This crossbar joins a prosthetic hand to the end of a 4 mm splint board, 104 mm wide; with the datum at the middle of the board's end on its upper face, x forward and z up, it is held by M3 threads in a plate under the board at x -4.5, y ±47.5 and at x -4, y 0. The hand's two angle brackets bolt to its front with M3 bolts at y ±45, z -10, a 16 mm wide tab rises through its middle to the palm's face at z 9, and cords and air lines pass within y ±21 from z -4 to -14. A knock of 30 N acts 120 mm ahead of the datum, giving 3.6 N m, and five bars are needed a year for dry indoor use.

The bar has to turn 3.6 N m from an upright joint into a flat board, so it is an angle: a foot 4 mm thick on the board and a wall 3 mm thick across its end. Five a year suit printing in solid PLA. It is printed standing on one end, so the layers run from foot to wall. Printed on its wall, the foot would hang on the bond between two layers.

The foot reaches 11 mm back, which leaves 4.8 mm behind the end screws' holes. The wall runs from z 8.5 to -17 and so surrounds the bracket bolts. Its window is 42 x 10 mm with 2 mm corners, for the lines. The notch for the tab is 16.6 mm wide, because one flank prints on support and needs the 0.3 mm a side. I estimate 37 MPa at the end screws, along the layers; that is to be tested.

The model, in build123d:

```python
"""Wrist bar. The origin lies 4 mm behind the board's end and 9 mm above its upper face."""

from build123d import *

M3_CLEAR = 3.4
WRIST_U = 7
WRIST_HALF = 37.5
WRIST_WAY_HALF, WRIST_WAY_W = 21, (-12, -23)
BAR_U, BAR_HALF, BAR_FOOT_T, BAR_WALL_T, BAR_WALL_W, BAR_SCREW = -7, 52.5, 4, 3, (-0.5, -26), (-0.5, 47.5)
TAB_W = 16
TAB_SCREW_U = (0, 19.2)
TAB_PLAY = 0.3  # on each side, in the bar's notch
ANGLE_HOLE = 7.5
ANGLE_LEVEL = -19
BOARD_FACE, BOARD_T = -9, 4
BOARD_BACK, BOARD_END = BOARD_FACE - BOARD_T, WRIST_U - BAR_WALL_T
CUT = Mode.SUBTRACT


def slab(x, y, z, mode=Mode.ADD):
    """A box between the pairs x, y and z; a single number stands for plus and minus."""
    x, y, z = ((-s, s) if isinstance(s, (int, float)) else s for s in (x, y, z))
    add(Solid.make_box(*(abs(b - a) for a, b in (x, y, z))).moved(Pos(min(x), min(y), min(z))), mode=mode)


def rod(d, start, way, length, mode=Mode.ADD):
    add(Solid.make_cylinder(d / 2, length, Plane(start, z_dir=way)), mode=mode)


def bore(d, start, way, length):
    rod(d, start, way, length, CUT)


BAR_TOP = BOARD_FACE + BAR_FOOT_T
BAR_SCREWS = [(BAR_SCREW[0], BAR_SCREW[1]), (BAR_SCREW[0], -BAR_SCREW[1]), (TAB_SCREW_U[0], 0)]

with BuildPart() as part:
    slab((BOARD_END, WRIST_U), BAR_HALF, BAR_WALL_W)
    fillet(part.edges().filter_by(Axis.X), 2)
    slab((BAR_U, BOARD_END), BAR_HALF, (BOARD_FACE, BAR_TOP))
    fillet(part.edges().filter_by(Axis.Z).group_by(Axis.X)[0], 1.5)
    slab((BOARD_END, WRIST_U), TAB_W / 2 + TAB_PLAY, (BAR_TOP, 0), CUT)
    with BuildSketch(Plane.YZ.offset(BOARD_END)):
        with Locations((0, (BOARD_BACK + WRIST_WAY_W[1]) / 2)):
            RectangleRounded(2 * WRIST_WAY_HALF, BOARD_BACK - WRIST_WAY_W[1], 2)
        with Locations(*[(side * (WRIST_HALF + ANGLE_HOLE), ANGLE_LEVEL) for side in (1, -1)]):
            Circle(M3_CLEAR / 2)
    extrude(amount=BAR_WALL_T, mode=CUT)
    for u, v in BAR_SCREWS:
        bore(M3_CLEAR, (u, v, BOARD_FACE), (0, 0, 1), BAR_FOOT_T)

result = part.part
```
